A desktop robot arm for schools needs a plain side plate for its upper arm, on the side without motors. It holds two fixed pivot pins, the shoulder's at the datum and the elbow's at x = 70 mm. Each pin is an M3 screw with a 5.6 mm head outside and a nylon collar of 7.5 mm inside, and is drawn tight on the plate; the neighbouring links turn on the nylon, not on this piece. At x = 35 an M3 screw joins it to a standoff, 5.5 mm across flats, that leads to the motor side 38 mm away. The elbow pin carries about 0.3 N. The shoulder motor lifts the plate's mass. Yearly need: 3,000.

With 0.3 N on the elbow pin, this plate needs stiffness against knocks more than strength. I cut it by laser from 3 mm plywood, which is light for the shoulder to lift.

Nothing turns in the wood, so all three holes are plain 3.2 mm clearance holes in line at 0, 35 and 70 mm. They can't wear into slack bearings, and the clamped collar holds each pin square.

The outline is a dog-bone, 95 mm long. Its ends are 22 mm wide, so each 7.5 mm collar bears fully on wood. Hollow arcs narrow it to 15.5 mm at mid-length, where 12.3 mm of wood remains beside the tie screw's hole. The two arcs also spare the plate any sharp inner corner where a crack could start after a drop.

CAD program (CadQuery, mm):

```python
"""Upper arm pivot plate."""

from math import acos, cos, sin
import cadquery as cq

PLY = 3
M3_HOLE = 3.2
UPPER_L = 70
UPPER_R = 11
UPPER_OVER = 1.5
UPPER_WAIST = 15.5


def dog_bone(x0, x1, r, waist):
    """Two round ends joined by hollow arcs."""
    half, mid = (x1 - x0) / 2, (x0 + x1) / 2
    hollow = (half**2 + (waist / 2) ** 2 - r**2) / (2 * r - waist)
    angle = acos(half / (r + hollow))
    dx, dy = r * cos(angle), r * sin(angle)
    return (
        cq.Workplane("XY")
        .moveTo(x0 + dx, dy)
        .threePointArc((x0 - r, 0), (x0 + dx, -dy))
        .threePointArc((mid, -waist / 2), (x1 - dx, -dy))
        .threePointArc((x1 + r, 0), (x1 - dx, dy))
        .threePointArc((mid, waist / 2), (x0 + dx, dy))
        .close()
    )


plate = dog_bone(-UPPER_OVER, UPPER_L + UPPER_OVER, UPPER_R, UPPER_WAIST).extrude(PLY)
holes = (
    cq.Workplane("XY")
    .pushPoints([(0, 0), (UPPER_L / 2, 0), (UPPER_L, 0)])
    .circle(M3_HOLE / 2)
    .extrude(PLY)
)

result = plate.cut(holes)
```
